The lid in the top of a robot vacuum cleaner needs a visible frame in an accent colour, 50,000 a year, which closes the gap to the deck and also keeps the lid's hinge pins down. Measured from the robot's centre and from the top of the shell's plate, the deck's skin lies from 1.2 to 4 mm up, and its opening is a circle of radius 94.1 about a point 7 behind the centre, squared off in front at y 72.1 out to x ±65.6; the lid has the same outline 6.5 smaller, with its front edge at y 65.3. Two 2 mm pins lie across at y 75, 3.5 below the plate's top, in saddles open upward, 1.6 wide and with slots of 2.15, which start at x 28.6 and 55.8 on either side, and a spring pushes one pin up with about 10 N.

The frame has to show a clean coloured edge and carry 10 N upward, so I mould it in ABS coloured right through; no paint can chip where the lid closes.

It needs no screws. A flange 1.2 mm thick reaches 4.1 mm under the deck and fills the space above the plate, so the deck traps it. The gate goes on this flange, where nobody sees it.

The visible ring is 6 mm wide and flush with the deck. It is 2 mm thick over a 2 mm outer wall, so there is no heavy section to sink. It leaves 0.1 mm to the deck and 0.4 to the lid, with 0.7 in front, where the lid's edge swings.

Four ribs, 1.4 x 1.9 mm, reach 2.4 mm down from the flange into the saddles' slots. They end 0.1 mm above the pins: the pins can turn, but can't climb out.

The part in OpenSCAD (millimetres):

```openscad
// Lid frame. z counts from the ground under the robot's centre, so the top of
// the shell's plate lies at z 67; +y is forward.

$fn = 360;

SKIN = 2.8;
WALL = 2;
PIN = 2;
R = 150;
TOP = 71;
PLATE_TOP = 67;
LID_Y = -7;
FRAME_R = 94;
FRAME_W = 6;
FRAME_X = 65.5;
FRAME_FRONT = 72;
FRAME_FLANGE = 4.2;
HINGE_Y = 75;
HINGE_Z = 63.5;
NECK_X = 48;
NECK_T = 7.5;
COIL_X = 31.8;
SADDLES = [COIL_X - 3.2, NECK_X + NECK_T + 0.3];
eps = 0.01;

module span(x0, x1, y0, y1) {
    translate([x0, y0]) square([x1 - x0, y1 - y0]);
}

// The sketch extruded from z0 to z1.
module rise(z0, z1) {
    translate([0, 0, z0]) linear_extrude(z1 - z0) children();
}

// The right-hand features and their mirror images.
module pair() {
    children();
    mirror([1, 0, 0]) children();
}

// The outside of the lid frame, or what lies grow outside it.
module lid_outline(grow) {
    difference() {
        translate([0, LID_Y]) circle(FRAME_R + grow);
        span(-R, R, FRAME_FRONT + grow, R);
    }
    span(-FRAME_X - grow, FRAME_X + grow, 0, FRAME_FRONT + grow);
}

// The insert that frames the lid; its flange lies under the deck, and its ribs
// hold the hinge pins down.
module lid_frame() {
    difference() {
        union() {
            rise(PLATE_TOP, TOP - SKIN) lid_outline(FRAME_FLANGE);
            rise(PLATE_TOP, TOP) lid_outline(0);
        }
        rise(PLATE_TOP - eps, TOP - WALL) lid_outline(-WALL);
        rise(PLATE_TOP - eps, TOP + eps) lid_outline(-FRAME_W);
    }
    pair()
        for (x = SADDLES)
            rise(HINGE_Z + PIN / 2 + 0.1, PLATE_TOP + eps)
                span(x + 0.1, x + 1.5, HINGE_Y - 0.95, HINGE_Y + 0.95);
}

lid_frame();
```
